A vacuum pump's crankshaft runs in a pair of angular-contact bearings inside a steel carrier, and this part keeps their outer rings from moving forward under a thrust of 1,350 N. Measured from the front bearing's face, the carrier's face lies 0.3 mm further back; it is 78 mm across and has three M4 threads, 9 mm deep, equally spaced on a 68 mm circle. The bearing's outer ring offers a flat face between 46.4 and 50 mm diameter, a 38 mm shaft collar turns in the middle, and a counterweight sweeps past 5 mm in front of the bearing. The room is dry, at normal pressure, and 400 are needed a year.

The part must press on the outer ring alone and stay clear of the counterweight. A flat ring does this, laser-cut from 4 mm C45 plate and blackened, which leaves 1 mm to the counterweight.

The bore is 45 mm: it covers the whole flat face of the outer ring and clears the turning collar by 3.5 mm all round. Because the bearing stands 0.3 mm proud, the plate meets it before the carrier, so the screws clamp the bearing.

The three M4 screws take 450 N each from the thrust. Their heads are countersunk, since any head standing more than 1 mm above the plate would be struck. The outside is 82 mm. At the carrier's own 78 mm, the countersinks would leave only 0.5 mm of metal at the edge; now they leave 2.5 mm.

The model, in build123d:

```python
"""Main retainer."""

import math
from build123d import *

def polar(radius, degrees):
    return radius * math.cos(math.radians(degrees)), radius * math.sin(math.radians(degrees))


def circle_of(radius, count, start=0):
    return [polar(radius, start + 360 * k / count) for k in range(count)]


CLEAR = {3: 3.4, 4: 4.5, 5: 5.5, 6: 6.6, 8: 9}
MAIN_RETAINER_SCREWS = circle_of(34, 3, 30)
CUT = Mode.SUBTRACT
MIDDLE = [(0, 0)]


def turned(outline, on=Plane.XY, mode=Mode.ADD):
    """An outline of (radius, height), revolved about the plane's normal; a third size rounds that corner."""
    with BuildSketch(Plane(on.origin, on.x_dir, -on.y_dir)) as half:
        Polygon(*(corner[:2] for corner in outline), align=None)
        for r, z, radius in (corner for corner in outline if len(corner) == 3):
            fillet(half.vertices().sort_by_distance((r, z, 0))[0], radius)
    revolve(half.sketch, Axis(on.origin, on.z_dir), mode=mode)


def rod(d, z0, z1, spots=MIDDLE, on=Plane.XY, mode=Mode.ADD):
    with BuildSketch(on.offset(z0)) as circles:
        with Locations(*spots):
            Circle(d / 2)
    extrude(circles.sketch, z1 - z0, dir=on.z_dir, mode=mode)


def bore(d, z0, z1, spots=MIDDLE, on=Plane.XY):
    rod(d, z0, z1, spots, on, CUT)


def countersunk(m, mouth, end, spots, on=Plane.XY):
    """Clearance holes for ISO 10642 heads."""
    head, hole = 1.12 * m, CLEAR[m] / 2
    for spot in spots:
        turned([(0, mouth), (head, mouth), (hole, mouth + math.copysign(head - hole, end - mouth)), (hole, end), (0, end)], Plane(on.location * Pos(*spot)), CUT)


inner_d = 45
outer_d = 82
screws = MAIN_RETAINER_SCREWS

with BuildPart() as plate:
    rod(outer_d, 0, 4)
    bore(inner_d, 0, 4)
    countersunk(4, 4, 0, screws)

result = plate.part
```
